- Fixes the left leg of a tubular push bar to the cutting head of a mower, and must come off for repair.
- It lies on the outer face of a 5 mm side plate, which has seven 11 mm holes in a row at 21 mm pitch for M10 bolts.
- Datum: the top hole, with "up" along the row. Seen from outside, the machine's front is on the left.
- The leg is a 33.7 mm tube welded to the shoe's outer face. Its square-cut end is centred 26 mm up from the datum and 1 mm to the rear. From there it leaves at 58 degrees from the row, toward the front.
- Load: 1,200 N rearward at the bar, which bends the shoe in its own plane with up to 271 N m at the top bolt.
- 200 a year; knocks, mud and rain.

The moment decides this part. I put bolts in the first and fourth holes, 63 mm apart, to keep their forces down; the shoe has all four holes at the side plate's pitch.

It is 4 mm S355, laser-cut and folded once. The fold raises a rib to 26 mm along the rear edge. At the top bolt hole the section with its rib sees about 250 MPa. The same plate without the rib would reach about 320 MPa, close to the steel's 355, and would have little stiffness against a sideways knock. The rib stands 20 mm from the bolt line, so a socket fits.

At the top an ear follows the tube for about 45 mm, to give long welds along the leg. The tube's end stays 4 mm clear of the top bolt's washer.

The margin holds for a square push on both legs. Double the load on this one would bend it.

The part in CadQuery (millimetres):

```python
"""Left bar shoe. From the top hole, on the side plate's face: x runs up the row, y to the machine's front, z outward."""

import cadquery as cq

CLEAR = {3: 3.4, 4: 4.5, 5: 5.5, 6: 6.6, 8: 9, 10: 11, 12: 13}  # clearance holes, ISO 273
BAR_HOLE_STEP = 21
SHOE_T, SHOE_BEND, SHOE_RIB, SHOE_RIB_H, SHOE_SPAN = 4, 4, 24, 26, (-77, 30)
SHOE_EDGE = [(38, -8, 4), (61, 30, 6), (39, 44, 6), (21, 15, 6), (SHOE_SPAN[0], 15, 5)]

bend, root = SHOE_T + SHOE_BEND - SHOE_RIB, SHOE_T + SHOE_BEND - SHOE_RIB + 1

shoe = (
    cq.Workplane("XY")
    .polyline([(SHOE_SPAN[0], root), (SHOE_SPAN[1], root), *((x, y) for x, y, _ in SHOE_EDGE)])
    .close()
    .pushPoints([(-k * BAR_HOLE_STEP, 0) for k in range(4)])
    .circle(CLEAR[10] / 2)
    .extrude(SHOE_T)
)
for x, y, radius in SHOE_EDGE:
    shoe = shoe.edges(cq.selectors.NearestToPointSelector((x, y, SHOE_T / 2))).fillet(radius)

# The section of the folded rib, with the inner radius SHOE_BEND
rib = (
    cq.Workplane("YZ", origin=(SHOE_SPAN[0], 0, 0))
    .moveTo(root, 0)
    .lineTo(bend, 0)
    .tangentArcPoint((-SHOE_RIB, SHOE_T + SHOE_BEND), relative=False)
    .lineTo(-SHOE_RIB, SHOE_RIB_H)
    .lineTo(SHOE_T - SHOE_RIB, SHOE_RIB_H)
    .lineTo(SHOE_T - SHOE_RIB, SHOE_T + SHOE_BEND)
    .tangentArcPoint((bend, SHOE_T), relative=False)
    .lineTo(root, SHOE_T)
    .close()
    .extrude(SHOE_SPAN[1] - SHOE_SPAN[0])
)

result = shoe.union(rib)
```
